Makes four fingers bend together at the knuckles, and carries a motion sensor and a force sensor. Datum: knuckle axis, midway between middle and ring fingers; x to the tips, y to the thumb, z out of the back; mm.

- Middle and ring fingers: y ±9, radius 8.6, middle joints at x 44, free to bend.
- Index: y 33.5, z −2, radius 8.8. Little finger: y −36, z −5.5, radius 7.8. Each is tied on by a band 12 × 1.
- Motion sensor case on the back, a pocket 9.6 × 12.6 (x × y) in its underside drops over the rail, then it is pushed 12.3 toward −y. Slideway 6.4 wide at the mouth, 9.0 at depth 1.8, 12.0 long; 0.7 catch on its wrist-side flank, 2 to 4.7 from the closed end; 2.2 × 4.7 key in the closed end's fingertip-side corner.
- Film sensor on the palm side: head 14 × 0.2, load disc 7 × 0.8, tail toward −y. Grip up to 15 N must reach the disc.
- Skin contact; 40 a year.

Four fingers of different heights need a part that stretches and follows, so this is one moulding in TPU.

A double loop grips the middle and ring fingers. Its bores have a radius of 8.3 mm, 0.3 under the fingers, and its side walls are 2.5 mm. On the back it runs from x 20 to 37, but on the palm side only from 14.5 to 29. That leaves 15 mm before the middle joint, so the fingers can close.

A wing 17 mm wide arches over each outer finger. A slot of 12.6 × 3 mm takes the band, and the narrow webs beside it let the wing follow its finger.

The deck carries a 12 mm dovetail, 0.03 mm oversize a flank, with a notch for the catch and a cut corner for the key.

Under the fingers a 1 mm slit takes film and disc. The flap below it is 1.4 mm thick, on a 1.4 mm root, so it yields easily. Its button stands 1.8 mm proud, so the object presses there first.

The part in CadQuery (millimetres):

```python
"""Proximal clasp."""

import math
import cadquery as cq

BAND_WIDE = 12
CASE_PLAY = 0.3
LEAD_IN = 0.4
RAIL_LONG, RAIL_TOP, RAIL_ROOT, RAIL_HIGH, RAIL_NECK, RAIL_AT = 12, 9, 6.4, 1.8, 0.45, 4.5  # rubber dovetail under each module
RAIL_PINCH, BARB_HIGH, BARB_RAMP, BARB_LAND, BARB_AT, BARB_PLAY = 0.03, 0.7, 1.4, 0.6, 5.8, 0.1  # the barb stands on the flank opposite the key
RAIL_KEY, KEY_SIDES = (2.5, 5), {"hand": 1, "proximal": 1, "middle": -1}  # notch in a leading corner: no module goes home turned round or on the other clasp
FINGER = {"index": (33.5, -2, 8.8, (42, 24, 14), 0, 9, 8), "middle": (9, 0, 8.6, (44, 27, 16), 0, 14, 11),
          "ring": (-9, 0, 8.6, (44, 26, 9), 0, 14, 15), "little": (-36, -5.5, 7.8, (34, 17, 11), -30, 32, 9)}
CLASP_WALL, CLASP_GRIP, CLASP_DECK, CLASP_CUSP = 2.5, 0.3, 3.4, 4.5
CLASP_CORE = 3.5  # cores out the ridge between the fingers
PROXIMAL_SIDE = (20, 37, 14.5, 29)
PROXIMAL_SEAT = (27, -5)
WING_HALF, WING_THICK, WING_SKIN, WING_WIDE, WING_CREASE = 9.5, 4.5, 2.6, 17, 1
BAND_SLOT = 3
WING_FRONT = {"index": 35, "little": 30}
PAD_SKIN, PAD_FLAP, FLAP_ROOT = 1.3, 1.4, 1.4  # rubber over and under each force sensor
PAD_BUTTON, BUTTON_TOP = (12, 1.8), 6  # stands out below the load disc, so that what is gripped meets it first
SENSOR_HEAD = 14
SENSOR_THICK = 0.2
DISC_THICK = 0.8


def key_block(side):
    """The corner of the dovetail that is left to its module's key."""
    wide, long = RAIL_KEY
    return (
        cq.Workplane("XY")
        .box(2 * wide, 2 * long, RAIL_HIGH, centered=(True, True, False))
        .translate((side * RAIL_TOP / 2, RAIL_AT + RAIL_LONG / 2, 0))
    )


def barb(side, play=0):
    """A ridge up one flank of the slideway, from its foot to its roof. The rubber rides up its long ramp, and its notch clicks in over it."""
    wall, rise = side * RAIL_ROOT / 2, RAIL_HIGH - RAIL_NECK
    crest, root = wall - side * (BARB_HIGH + play), wall + side * CASE_PLAY
    first, last = BARB_AT - play, BARB_AT + BARB_RAMP + BARB_LAND + BARB_HIGH + play
    lean = cq.Vector(side * (RAIL_TOP - RAIL_ROOT) / 2, 0, rise)
    plan = [(root, first), (root, last), (wall, last), (crest, last - BARB_HIGH), (crest, first + BARB_RAMP), (wall, first)][::side]
    foot = cq.Workplane("XY").polyline(plan).close().extrude(RAIL_NECK)
    outline = cq.Wire.makePolygon([cq.Vector(x, y, RAIL_NECK) for x, y in plan], close=True)
    flank = cq.Solid.extrudeLinear(cq.Face.makeFromWires(outline), lean)
    return foot.union(cq.Workplane(obj=flank))


def rail(module):
    """The dovetail that a sensor module slides onto from the thumb side, so that its cable pulls it against the stop."""
    flank = [(RAIL_ROOT / 2 + RAIL_PINCH, 0), (RAIL_ROOT / 2 + RAIL_PINCH, RAIL_NECK), (RAIL_TOP / 2 + RAIL_PINCH, RAIL_HIGH)]
    return (
        cq.Workplane("XZ", origin=(0, RAIL_AT, 0))
        .polyline(flank + [(-y, z) for y, z in flank[::-1]])
        .close()
        .extrude(RAIL_LONG / 2, both=True)
        .faces(">Y")
        .edges("not <Z")
        .chamfer(LEAD_IN)
        .cut(key_block(KEY_SIDES[module]))
        .cut(barb(-KEY_SIDES[module], BARB_PLAY))
    )


def wing_place(name):
    """Centre of the wing's oval over an outer finger, and the side that it lies on."""
    y, z, radius = FINGER[name][:3]
    side = math.copysign(1, y)
    return y + side * (WING_HALF - radius), z + radius + WING_SKIN - WING_THICK, side


PAIR_HALF = FINGER["middle"][0]
PROXIMAL_BORE = FINGER["middle"][2] - CLASP_GRIP
PAD_SLIT = SENSOR_THICK + DISC_THICK
FLAP_HALF = SENSOR_HEAD / 2 + 1
IN_PROXIMAL = (sum(PROXIMAL_SIDE[2:]) / 2, 0, -PROXIMAL_BORE - PAD_SKIN - SENSOR_THICK)


def sensing_flap(floor, long):
    """A flap on a thin root, and the slit above it: what the hand grips presses it onto load disc and sensor."""
    high = PAD_FLAP + PAD_SLIT
    slit = (
        cq.Workplane("YZ")
        .moveTo(-1, floor - PAD_SLIT / 2)
        .rect(2 * FLAP_HALF + 2, PAD_SLIT)
        .extrude(long)
    )
    return (
        cq.Workplane("YZ")
        .moveTo(FLAP_ROOT / 2, floor - high / 2)
        .rect(2 * FLAP_HALF + FLAP_ROOT, high)
        .extrude(long)
        .edges("|X and <Z")
        .fillet(1)
        .cut(slit)
    )


def pad_button(place):
    x, y, z = place
    return cq.Workplane(
        obj=cq.Solid.makeCone(
            PAD_BUTTON[0] / 2,
            BUTTON_TOP / 2,
            PAD_BUTTON[1],
            pnt=cq.Vector(x, y, z - DISC_THICK - PAD_FLAP),
            dir=cq.Vector(0, 0, -1),
        )
    )


def clasp_loop(bore, long):
    """The loop round the middle and ring fingers."""
    half, floor, deck = PAIR_HALF + bore + CLASP_WALL, -bore - PAD_SKIN, bore + CLASP_DECK
    return (
        cq.Workplane("YZ")
        .polyline([(-half, floor), (half, floor), (half, deck), (-half, deck)])
        .close()
        .extrude(long)
        .edges("|X and <Z")
        .fillet(bore + 0.5)
        .edges("|X and >Z")
        .fillet(CLASP_WALL)
        .union(sensing_flap(floor, long))
        .pushPoints([(PAIR_HALF, 0), (-PAIR_HALF, 0)])
        .circle(bore)
        .cutBlind(long)
        .moveTo(0, 0)
        .rect(PAIR_HALF, 2 * CLASP_CUSP)
        .cutBlind(long)
        .moveTo(0, (CLASP_CUSP + deck) / 2)
        .circle(CLASP_CORE / 2)
        .cutBlind(long)
    )


def clasp_side(side, bore):
    """Seen from the side, the palm half is set away from the middle joint so that the finger can close."""
    rear, front, palm_rear, palm_front = side
    return (
        cq.Workplane("XZ")
        .polyline([(palm_rear, -2 * bore), (palm_front, -2 * bore), (palm_front, -bore + 1), (front, 2),
                   (front, 2 * bore), (rear, 2 * bore), (rear, 2), (palm_rear, -bore + 1)])
        .close()
        .extrude(3 * PAIR_HALF, both=True)
    )


def wing_section(name):
    """A half arch on an outer finger, hinged to the clasp by a crease."""
    y, z, radius = FINGER[name][:3]
    wing_y, wing_z, side = wing_place(name)
    wall, top = side * (PAIR_HALF + PROXIMAL_BORE + CLASP_WALL), wing_z + WING_THICK
    corners = [(wall - side, z + 4), (y - side * radius / 2, z + 2), (wing_y, wing_z), (wing_y - side * 3, top - 0.6), (wall + side * 2 * WING_CREASE, top - 0.6),
               (wall + side * WING_CREASE / 2, top - 0.5 - 2 * WING_CREASE), (wall - side, top - 0.5 - 2 * WING_CREASE)][::int(side)]
    return (
        cq.Sketch()
        .push([(wing_y, wing_z)])
        .ellipse(WING_HALF, WING_THICK)
        .reset()
        .polygon(corners + corners[:1])
        .push([(y, z)])
        .circle(radius, mode="s")
        .reset()
        .clean()
    )


def band_slot(name):
    y, z, radius = FINGER[name][:3]
    side = wing_place(name)[2]
    return (
        cq.Workplane("XY")
        .box(BAND_WIDE + 0.6, BAND_SLOT, 5 * radius, centered=(True, True, False))
        .translate((WING_FRONT[name] - WING_WIDE / 2 - 0.5, y - side * radius, z))
    )


def make_proximal_clasp():
    part = clasp_loop(PROXIMAL_BORE, PROXIMAL_SIDE[1] + 1).intersect(clasp_side(PROXIMAL_SIDE, PROXIMAL_BORE))
    for name, front in WING_FRONT.items():
        wing = cq.Workplane("YZ", origin=(front - WING_WIDE, 0, 0)).placeSketch(wing_section(name)).extrude(WING_WIDE)
        part = part.union(wing).cut(band_slot(name))
    part = part.union(pad_button(IN_PROXIMAL))
    return part.union(rail("proximal").translate((*PROXIMAL_SEAT, PROXIMAL_BORE + CLASP_DECK)))


result = make_proximal_clasp()
```
